Each small motor has two carbon brushes, and each brush needs a part that holds it, presses it on the commutator and feeds it 0.55 A, with peaks of 4.5 A. Take the shaft's axis and the brush's mid-plane as datum. The brush, 1.4 mm wide and 2.4 along the axis, has its shoulders 4.5 mm above the axis; a tenon, 1.4 × 1.2 mm, stands 0.9 mm higher. The terminal's flat head lies 9.1 mm to one side, 6.4 mm high and centred on the axis, with two 1.3 mm eyelets, one 2.2 mm above the other.

New brushes want about 0.25 N, and 0.1 N must remain after 1 mm of wear. For assembly the brush must be lifted 0.6 mm by a tool that passes outside a 12 mm ring on the rotor. Along the axis there is room for 2.2 mm either side of the mid-plane, but only 1.6 mm at the terminal, within a 20.8 mm bore. Two million a year.

The force must fall slowly as the brush wears, which asks for a soft, long spring that also conducts: phosphor bronze strip, 0.12 × 3.0 mm, stamped and bent to an L. The foot lies on the terminal, with 1.4 mm holes for the eyelets, and the arm reaches 9.1 mm across to the brush.

Overbent by 11°, the arm is pushed back about 1.7 mm at a new brush and gives about 0.24 N. After 1 mm of wear some 0.7 mm is left, or 0.1 N. The stress at the bend is 0.24 × 9.1 / 0.0072 = 300 MPa. The program draws the arm as it stands on a new brush, square to the foot. A leaf made to that shape would not press at all: when free, it must have 79° between foot and arm.

The brush is held without solder or glue. Two jaws, bent up from a window in the strip, stand 1.0 mm apart and are wedged open by the 1.2 mm tenon. The brush's shoulders bear on the strip beside the window.

Past the brush the strip narrows to a 1 mm tail that ends 5.5 mm beyond the axis. That is 7 mm from the shaft's centre, clear of the ring, where the tool can catch it.

CAD program (CadQuery, mm):

```python
"""Brush leaf. L-shaped spring round the motor's axis: its foot lies on the terminal, its arm grips the brush.

The arm is drawn as it stands on a new brush, square to the foot; the free part has 79 degrees between them.
"""

import cadquery as cq

CAN_D = 24.2
CAN_R = CAN_D / 2
TRACK_D = 5.2
LUG_T, LUG_PITCH = 0.3, 18.5
HEAD_W = 6.4
EYELET_PITCH = 2.2
LUG_X = (LUG_PITCH - LUG_T) / 2  # inner face
BRUSH_T = 1.4
BRUSH_L = 1.9
TENON_W = 1.2
LEAF_T, LEAF_W, LEAF_BEND_R, LEAF_TIP, LEAF_CORNER_R = 0.12, 3.0, 0.5, 1.9, 0.3
LEAF_HOLE_D, TENON_PLAY = 1.4, 0.1
JAW_W, JAW_H, JAW_BEND_R, JAW_GRIP = 1.1, 0.55, 0.25, 0.2  # the tenon wedges them open; each presses 5 N
LIFTER_W, LIFTER_X = 1.0, 5.5  # the leaf's tail, which reaches out past the rotor's 12 mm ring
JAW_FACE = (TENON_W - JAW_GRIP) / 2  # from the middle of the strip
JAW_ROOT = JAW_FACE + LEAF_T + JAW_BEND_R
WINDOW_L, WINDOW_W = BRUSH_T + TENON_PLAY, 2 * JAW_ROOT + LEAF_T
LEAF_Y = TRACK_D / 2 + BRUSH_L  # face that the brush sits on


def leaf_outline(length):
    """The strip seen flat, round the middle of its window, as far as this length toward the foot."""
    return (
        cq.Workplane("XZ")
        .polyline([
            (-length, -LEAF_W / 2), (LEAF_TIP, -LEAF_W / 2), (LEAF_TIP, -LIFTER_W / 2), (LIFTER_X, -LIFTER_W / 2),
            (LIFTER_X, LIFTER_W / 2), (LEAF_TIP, LIFTER_W / 2), (LEAF_TIP, LEAF_W / 2), (-length, LEAF_W / 2),
        ])
        .close()
        .extrude(CAN_R, both=True)
        .edges("|Y")
        .fillet(LEAF_CORNER_R)
    )


foot_x, back_y = LEAF_T - LUG_X, LEAF_Y + LEAF_T
bend_r = LEAF_BEND_R + LEAF_T
leaf = (
    cq.Workplane("XY")
    .moveTo(-LUG_X, -HEAD_W / 2)
    .lineTo(foot_x, -HEAD_W / 2)
    .lineTo(foot_x, LEAF_Y - LEAF_BEND_R)
    .tangentArcPoint((LEAF_BEND_R, LEAF_BEND_R))
    .lineTo(LIFTER_X, LEAF_Y)
    .lineTo(LIFTER_X, back_y)
    .lineTo(-LUG_X + bend_r, back_y)
    .tangentArcPoint((-bend_r, -bend_r))
    .close()
    .extrude(LEAF_W / 2, both=True)
    .edges("|X")
    .edges("<Y")
    .fillet(LEAF_CORNER_R)
)

# tail and window
window = cq.Workplane("XZ").rect(WINDOW_L, WINDOW_W).extrude(CAN_R, both=True)
leaf = leaf.intersect(leaf_outline(CAN_R)).cut(window)

# jaws, whose bends lead the tenon in
top_y = back_y + JAW_H
jaw_bend_r = JAW_BEND_R + LEAF_T
jaw = (
    cq.Workplane("ZY")
    .moveTo(WINDOW_W / 2, back_y)
    .lineTo(JAW_ROOT, back_y)
    .tangentArcPoint((-JAW_BEND_R, JAW_BEND_R))
    .lineTo(JAW_FACE + LEAF_T, top_y)
    .lineTo(JAW_FACE, top_y)
    .lineTo(JAW_FACE, LEAF_Y + jaw_bend_r)
    .tangentArcPoint((jaw_bend_r, -jaw_bend_r))
    .lineTo(WINDOW_W / 2, LEAF_Y)
    .close()
    .extrude(JAW_W / 2, both=True)
)
leaf = leaf.union(jaw).union(jaw.mirror("XY"))

# holes for the eyelets
holes = (
    cq.Workplane("YZ", origin=(-LUG_X, 0, 0))
    .pushPoints([(-EYELET_PITCH / 2, 0), (EYELET_PITCH / 2, 0)])
    .circle(LEAF_HOLE_D / 2)
    .extrude(LEAF_T)
)

result = leaf.cut(holes)
```
